- A servo's output shaft: driven by the last pinion, it turns the steering horn and the feedback potentiometer.
- Datum: deck face on the axis, z up.
- Bush: bore 4.5, z -2 to 0. Ball bearing: bore 6, z 10.5 to 13.5.
- Pinion: 13 teeth, module 0.4, 20°, shift +0.35, z 3.2 to 6.9, 11 mm away; ratio 42:13.
- A wheel above the pinion comes within 3.6 mm of the axis, z 6.9 to 9.1. Another, below the pinion, comes within 2.85 mm, z 0.3 to 1.1. The case walls are 8.9 mm away.
- Potentiometer shaft from below: 2.5 mm, flats 1.58 apart, tip at z 0.8.
- Horn: standard 25-tooth spline, 5.9 mm, ending at z 19.5, with an M3 screw 4.7 mm deep.
- Case ribs, from z 7.2 up and radius 5.35 out, must stop it 92° each way.
- 0.29 N m; 19 N sideways at z 16.2; kerb shocks. 50,000 a year.

Wheel, spline, stop and potentiometer drive all have to keep the same angle to each other, so they are one piece. Cut from bar, it would need turning, two toothing cuts, milling round the lug and a blind slot. At 50,000 a year, moulding it from steel powder gives all of these at once. The 42CrMo4 is then hardened for shocks. Only the 4.47 mm journal and the 5.99 mm bearing seat are ground, and the M3 thread is tapped.

The 42 teeth are 3.2 mm wide and end at radius 8.66, just inside the case. Above them the hub is held to 6.7 mm at the bearing, to pass the neighbouring wheel.

The stop lug is 2 mm across at radius 5.9, on the side away from the pinion. The tooth behind it never meshes within the travel, so the mould's gate goes there. The 1.5 mm slot has a funnel mouth and squeezes the potentiometer's flats, which removes their play.

The part in FreeCAD (millimetres):

```python
"""Output gear. The origin is the shaft's lower end, 1.9 below the deck face; constants ending in _Z or _TOP are heights above the underside of the servo's case."""

import math
import FreeCAD as App
import Part
from FreeCAD import Vector

DRAFT = 0.6
LEAD_IN = 0.3
DECK_Z = 24.4
STAGES = [(0.3, 10, 53), (0.3, 12, 48), (0.3, 12, 48), (0.4, 13, 42)]
PRESSURE_ANGLE, SHIFT = 20, 0.35  # pinions are shifted out, wheels in
WHEEL_BACKLASH = 0.05
GEAR_3_Z = 27.6
SHAFT_Z, JOURNAL_D, WAIST_D = 22.5, 4.47, 5.2
OUTPUT_WHEEL_Z, OUTPUT_WHEEL_T, HUB_D = GEAR_3_Z, 3.2, 6.7
BEARING_BORE = 6
BEARING_W = 3
BEARING_Z = 34.9
SEAT_D = BEARING_BORE - 0.01  # the bearing slides on by hand
SPLINE_TEETH, SPLINE_D, SPLINE_ROOT_D, SPLINE_L, SHAFT_TOP = 25, 5.9, 5.3, 3.5, 43.9  # 25T servo spline
SLOT_W, SLOT_L, SLOT_DEPTH, SLOT_MOUTH, CORE_D, CORE_DEPTH = 1.5, 3.1, 3, 0.5, 2.3, 11
HORN_SCREW_D, HORN_THREAD_DEPTH, HORN_DRILL_D, HORN_DRILL_DEPTH = 3, 5.6, 2.5, 7  # M3
STOP_LUG_D = 2
STOP_LUG_TOP = 33.6
STOP_R = 5.9
OUTPUT_TOOTH_ANGLE = 90  # the tooth behind the stop lug never meshes, and takes the mould's gate


def slope(height, angle=DRAFT):
    return height * math.tan(math.radians(angle))


def tip_d(module, teeth, shift):
    return module * (teeth + 2 + 2 * shift)


def polar(r, a, z=0.0):
    return Vector(r * math.cos(a), r * math.sin(a), z)


def line(start, end):
    return Part.LineSegment(start, end).toShape()


def arc(start, middle, end):
    return Part.Arc(start, middle, end).toShape()


def spline_points(z):
    """The corners of the output's serration, with one tooth on +x; lands take a sixth of the pitch."""
    step = 2 * math.pi / SPLINE_TEETH
    tooth = [(SPLINE_D, -1 / 12), (SPLINE_D, 1 / 12), (SPLINE_ROOT_D, 5 / 12), (SPLINE_ROOT_D, 7 / 12)]
    return [polar(d / 2, (k + share) * step, z) for k in range(SPLINE_TEETH) for d, share in tooth]


def involute_outline(z, module, teeth, shift, backlash):
    """Involute teeth at height z, with one tooth on +x."""
    angle = math.radians(PRESSURE_ANGLE)
    pitch_r = module * teeth / 2
    base_r = pitch_r * math.cos(angle)
    tip_r = tip_d(module, teeth, shift) / 2
    root_r = pitch_r - module * (1.25 - shift)
    thickness = module * (math.pi / 2 + 2 * shift * math.tan(angle)) - backlash

    def half_tooth(r):
        roll = math.acos(min(base_r / r, 1))
        return thickness / (2 * pitch_r) + (math.tan(angle) - angle) - (math.tan(roll) - roll)

    start_r = max(base_r, root_r)
    flank = [start_r, start_r + 0.4 * (tip_r - start_r), tip_r]
    step = 2 * math.pi / teeth
    edges = []
    for k in range(teeth):
        a = k * step
        rising = [polar(r, a - half_tooth(r), z) for r in flank]
        falling = [polar(r, a + half_tooth(r), z) for r in reversed(flank)]
        root_start = polar(root_r, a - half_tooth(root_r), z)
        root_end = polar(root_r, a + half_tooth(root_r), z)
        if root_r < start_r:
            edges.append(line(root_start, rising[0]))
        edges.append(arc(*rising))
        edges.append(arc(rising[-1], polar(tip_r, a, z), falling[0]))
        edges.append(arc(*falling))
        if root_r < start_r:
            edges.append(line(falling[-1], root_end))
        edges.append(arc(root_end, polar(root_r, a + step / 2, z), polar(root_r, a + step - half_tooth(root_r), z)))
    return Part.Face(Part.Wire(edges))


def wheel_outline(stage, z=0.0):
    return involute_outline(z, STAGES[stage][0], STAGES[stage][2], -SHIFT, WHEEL_BACKLASH)


def section(points):
    """A half section (radius, height) to revolve about z."""
    corners = [Vector(r, 0, z) for r, z in points]
    return Part.Face(Part.makePolygon(corners + corners[:1]))


def slot_outline(length, width, z):
    """A slot along x with round ends, by its overall length."""
    r = width / 2
    x = length / 2 - r
    return Part.Wire([
        line(Vector(-x, -r, z), Vector(x, -r, z)),
        arc(Vector(x, -r, z), Vector(x + r, 0, z), Vector(x, r, z)),
        line(Vector(x, r, z), Vector(-x, r, z)),
        arc(Vector(-x, r, z), Vector(-x - r, 0, z), Vector(-x, -r, z)),
    ])


def shaft_hollows():
    """What is moulded into the output shaft: the slot that drives the potentiometer, with its funnel, and the core under the horn screw."""
    top = SHAFT_TOP - SHAFT_Z
    mouth = slot_outline(SLOT_L + LEAD_IN, SLOT_W + 2 * LEAD_IN, 0)
    slot = slot_outline(SLOT_L, SLOT_W, SLOT_MOUTH)
    funnel = Part.makeLoft([mouth, slot], True, True)
    slot = Part.Face(slot).extrude(Vector(0, 0, SLOT_DEPTH - SLOT_MOUTH))
    core = Part.makeCone(CORE_D / 2 - slope(CORE_DEPTH), CORE_D / 2, CORE_DEPTH, Vector(0, 0, top - CORE_DEPTH))
    return [funnel, slot, core]


# Moulded from steel powder with its teeth, stop lug, spline and slot; journal and bearing seat are ground
waist, wheel, lug, seat, top = (z - SHAFT_Z for z in (DECK_Z, OUTPUT_WHEEL_Z, STOP_LUG_TOP, BEARING_Z, SHAFT_TOP))
journal_r, seat_r, spline_r, spline = JOURNAL_D / 2, SEAT_D / 2, SPLINE_D / 2, top - SPLINE_L
gear = section([(0, 0), (journal_r - 0.2, 0), (journal_r, LEAD_IN), (journal_r, waist), (WAIST_D / 2, waist), (WAIST_D / 2 + slope(wheel - waist), wheel),
                (HUB_D / 2 + slope(seat - wheel), wheel), (HUB_D / 2, seat), (seat_r, seat), (seat_r, seat + BEARING_W), (spline_r, seat + BEARING_W + LEAD_IN),
                (spline_r, spline), (0, spline)]).revolve(Vector(0, 0, 0), Vector(0, 0, 1), 360)
teeth = wheel_outline(3, wheel).extrude(Vector(0, 0, OUTPUT_WHEEL_T))
teeth.rotate(Vector(0, 0, 0), Vector(0, 0, 1), OUTPUT_TOOTH_ANGLE)
gear = gear.fuse(teeth).removeSplitter()
gear = gear.fuse(Part.makeCylinder(STOP_LUG_D / 2, lug - wheel, Vector(0, STOP_R, wheel))).removeSplitter()
corners = spline_points(spline)
serration = Part.Face(Part.makePolygon(corners + corners[:1])).extrude(Vector(0, 0, SPLINE_L))
gear = gear.fuse(serration).removeSplitter()
for hollow in shaft_hollows():
    gear = gear.cut(hollow)
# Thread for the horn screw
gear = gear.cut(Part.makeCylinder(HORN_DRILL_D / 2, HORN_DRILL_DEPTH, Vector(0, 0, top - HORN_DRILL_DEPTH)))
gear = gear.cut(Part.makeCylinder(HORN_SCREW_D / 2, HORN_THREAD_DEPTH, Vector(0, 0, top - HORN_THREAD_DEPTH)))

result = gear.removeSplitter()
Part.show(result)
```
